The uprights of a classroom cabinet have raw-cut front and rear edges, 18 mm wide and 755 mm long, running between two horizontal panels. Each edge needs a cover that children can lean against and staff can wipe down; it carries no load beyond knocks, and its exposed long edges must be rounded to at least 1 mm. The panels stand 5 mm proud of the raw edge, and the cover must not project past them. With eight to a cabinet, that makes 4,000 a year.

ABS suits a strip that is knocked and wiped, and 4,000 a year justify buying it as a ready-rounded profile. Each piece is then only sawn to 755 mm and glued on with hot melt.

The profile is 18 mm wide, to match the board, and 2 mm thick, so the strip ends 3 mm behind the panels' edges, where passing knocks reach the panels first. Both outer arrises are R1.5, above the 1 mm asked. That leaves 0.5 mm of straight flank at the glue line, so the strip does not taper to a feather edge against the board. The ends stay square because they butt against the panels.

CAD program (CadQuery, mm):

```python
"""Side edging."""

import cadquery as cq

HEIGHT = 1644
BOARD = 18
EDGING, EDGE_R = 2, 1.5       # ABS strip on every edge that shows or meets the floor, and its arrises
PLINTH_H = 75
GLIDE_H = 5
BASE_Z = GLIDE_H + PLINTH_H
OPENING_H = (HEIGHT - BASE_Z - 3 * BOARD) / 2

length = OPENING_H

strip = (
    cq.Workplane("XY")
    .box(length, BOARD, EDGING, centered=(True, True, False))
    .edges("|X and >Z")
    .fillet(EDGE_R)
)

result = strip
```
